- **Job:** the outside of a ring binder's cover, in one piece over the spine and both covers. It bends as the hinge on each side of the spine.
- **Boards that it carries,** measured along the skin from the spine's centre line: a spine board to 15.9 mm each side, 298 mm high; cover boards from 26.9 to 295.9 mm, 306 mm high. All are 2 mm thick.
- **Spine board's outer face:** flat for 20 mm, then curving up at 20 mm radius.
- **Lining:** a 0.3 mm PVC film, joined to this part round the rim and along both hinges. It needs 3 mm beside a board to slope down, then 1.5 mm of flat rim.
- **Rivets:** two 4 mm shanks on the centre line, 141 mm above and below the middle, with 8 mm heads outside.
- **Motion:** each cover folds 94° from flat both ways, up to shut and back behind the spine.
- **Environment:** damp rooms, wiping with a damp cloth.
- **Quantity:** 50,000 a year.

The skin has to seal to a PVC lining and fold at the hinges, so it is soft PVC film too, welded by high frequency. One press stroke welds and trims it.

- **Thickness 0.3 mm.** With the lining, the hinge is 0.6 mm thick. A cover folded back bends it most: the skin rises 27° at the spine's edge, so a 4.5 mm strip turns through 27 + 94 = 121° (2.11 rad). That strains its surface by 0.3 × 2.11 / 4.5 = 14%, which soft film takes easily.
- **Outline.** It runs 4.5 mm past the cover boards: 3 mm for the lining's slope and 1.5 mm for the weld. That makes it 315 mm high and about 596 mm wide as it lies, with the covers rising 7°. The corners have 5 mm radius, so the trimmed edge has no sharp point.
- **Spine.** It follows the board's flat and 20 mm radius, then curves back at 10 mm radius into each cover.
- **Holes.** Two of 4.2 mm clear the rivets by 0.1 mm all round and also locate the film on the welding tray. The 8 mm heads cover them.

The part in FreeCAD (millimetres):

```python
"""Outer skin."""

from math import cos, radians, sin
import FreeCAD as App
import Part
from FreeCAD import Vector

COVER_H = 315
PANEL_W = 277  # from the hinge to the fore edge
CORNER_R = 5
LIFT = 7
SPINE_FLAT = 20
SPINE_R, SPINE_ANGLE = 20, 27
HINGE_LAND = 0.5
HINGE_R = 10
SKIN_T = 0.3
RIVET_PITCH = 282
RIVET_HOLE_D = 4.2


def polar(length, angle):
    return Vector(length * cos(radians(angle)), 0, length * sin(radians(angle)))


def run(moves, left=0):
    """The corner points, and the middles of the bends, of a line of straights (a length) and bends (radius, angle to the left), shifted sideways by left."""
    at, heading = Vector(0, -COVER_H, 0), 0
    points = [at + polar(left, heading + 90)]
    for move in moves:
        if isinstance(move, tuple):
            radius, angle = move
            for half_angle in (angle / 2, angle / 2):
                chord = 2 * radius * sin(radians(abs(half_angle) / 2))
                at = at + polar(chord, heading + half_angle / 2)
                heading += half_angle
                points.append(at + polar(left, heading + 90))
        else:
            at = at + polar(move, heading)
            points.append(at + polar(left, heading + 90))
    return points


RIVETS = [(0, -RIVET_PITCH / 2), (0, RIVET_PITCH / 2)]
SEAM = [SPINE_FLAT / 2, (SPINE_R, SPINE_ANGLE), HINGE_LAND, (HINGE_R, LIFT - SPINE_ANGLE)]

over = run([*SEAM, PANEL_W])
under = run([*SEAM, PANEL_W], -SKIN_T)
OPEN_W = 2 * over[-1].x

cover_outline = Part.makeBox(
    OPEN_W, COVER_H, 2 * PANEL_W, Vector(-OPEN_W / 2, -COVER_H / 2, -PANEL_W)
)
corners = [e for e in cover_outline.Edges if abs(e.tangentAt(e.FirstParameter).z) > 0.9]
cover_outline = cover_outline.makeFillet(CORNER_R, corners)
for x, y in RIVETS:
    hole = Part.makeCylinder(RIVET_HOLE_D / 2, 2 * PANEL_W + 2, Vector(x, y, -PANEL_W - 1))
    cover_outline = cover_outline.cut(hole)

profile = [
    Part.LineSegment(over[0], over[1]),
    Part.Arc(over[1], over[2], over[3]),
    Part.LineSegment(over[3], over[4]),
    Part.Arc(over[4], over[5], over[6]),
    Part.LineSegment(over[6], over[7]),
    Part.LineSegment(over[7], under[7]),
    Part.LineSegment(under[7], under[6]),
    Part.Arc(under[6], under[5], under[4]),
    Part.LineSegment(under[4], under[3]),
    Part.Arc(under[3], under[2], under[1]),
    Part.LineSegment(under[1], under[0]),
    Part.LineSegment(under[0], over[0]),
]
half = Part.Face(Part.Wire([g.toShape() for g in profile])).extrude(Vector(0, 2 * COVER_H, 0))

skin = half.fuse(half.mirror(Vector(0, 0, 0), Vector(1, 0, 0))).removeSplitter()
skin = skin.common(cover_outline).removeSplitter()

result = skin
Part.show(result)
```
